Each tail panel of our survey drone is two formed polycarbonate skins, 1.1 mm thick, that meet edge to edge along the leading edge with a 0.18 mm gap. Please design what joins them there from inside.

The panel is 790 mm long with a constant section: symmetric NACA four-digit form, chord 370 mm, 11% thick. Measured aft from the leading edge, the ribs start at 15.5 mm, so everything ahead of that is yours. Where we glue, the joint is 0.15 mm thick. The lower skin is already in place when your part goes in, and the upper one closes over it.

Ram pressure reaches about 0.9 kPa at 140 km/h, in rain and sun. We need 80 a year.

The joint needs a lap on both skins that follows the nose exactly. I make it a U-shaped strip of polycarbonate, which glues well to the skins and expands with them.

Its outer face lies 1.25 mm inside the panel's surface: 1.1 mm of skin and 0.15 mm of glue. The wall is 0.8 mm, since the strip only bridges a 0.18 mm gap and the skins give the shape. The legs end 14 mm behind the leading edge, 1.5 mm short of the ribs, so each skin gets a lap more than 12 mm deep.

Vacuum forming suits it: the section widens steadily from the nose, so the strip lifts off a simple male tool without undercuts. At 788 mm it stays 1 mm inside each end of the panel.

The part in FreeCAD (millimetres):

```python
"""Tail nose strip. It lies nose up: x runs along the panel from its middle, and z = 0 is the panel's leading edge, with aft along -z."""

import math
import FreeCAD as App
import Part
from FreeCAD import Vector

BOND = 0.15  # glue line
SKIN = 1.1
NOSE_STRIP_T, NOSE_STRIP_DEPTH = 0.8, 14  # a strip laps both skins behind each leading edge
TAIL_CHORD, TAIL_THICK = 370, 0.11
TAIL_PANEL = (110, 900)  # the panel's two ends, along its span
PANEL_LENGTH = TAIL_PANEL[1] - TAIL_PANEL[0]


def naca(root):
    """Half thickness of the four-digit form at the square root of the chord fraction, and its slope."""
    terms = ((1.4845, 1), (-0.63, 2), (-1.758, 4), (1.4215, 6), (-0.518, 8))
    return sum(a * root ** p for a, p in terms), sum(a * p * root ** (p - 1) for a, p in terms)


def foil_edge(x, length, thick, wall=0.0, end=1.0):
    """One surface of an aerofoil from its nose to the fraction end of its chord, taken in by wall."""
    side, points = math.copysign(1, thick), []
    for k in range(21):
        root = math.sqrt(end) * k / 20
        height, slope = naca(root)
        way = Vector(2 * root, abs(thick) * slope, 0).normalize()
        y = abs(thick) * length * height - wall * way.x
        points.append(Vector(x, side * y, -(length * root ** 2 + wall * way.y)))
    curve = Part.BSplineCurve()
    curve.interpolate(Points=points, Parameters=[k / 20 for k in range(21)])
    return curve.toShape()


def aerofoil(x, length, upper, lower, wall=0.0, end=1.0):
    """A whole section, cut off square at the fraction end of its chord."""
    top, bottom = (foil_edge(x, length, thick, wall, end) for thick in (upper, lower))
    back = Part.LineSegment(top.valueAt(top.LastParameter), bottom.valueAt(bottom.LastParameter)).toShape()
    return Part.Wire([top, back, bottom])


NOSE_FACES = (SKIN + BOND, SKIN + BOND + NOSE_STRIP_T)


def tail_nose(wall, reach):
    sections = [aerofoil(s * (PANEL_LENGTH / 2 + reach), TAIL_CHORD, TAIL_THICK, -TAIL_THICK, wall, reach / TAIL_CHORD)
                for s in (-1, 1)]
    return Part.makeLoft(sections, True, True)


length = PANEL_LENGTH - 2

strip = tail_nose(NOSE_FACES[0], NOSE_STRIP_DEPTH + 4)
strip = strip.cut(tail_nose(NOSE_FACES[1], NOSE_STRIP_DEPTH + 8))
strip = strip.common(Part.makeBox(length, 80, NOSE_STRIP_DEPTH, Vector(-length / 2, -40, -NOSE_STRIP_DEPTH)))

result = strip
Part.show(result)
```
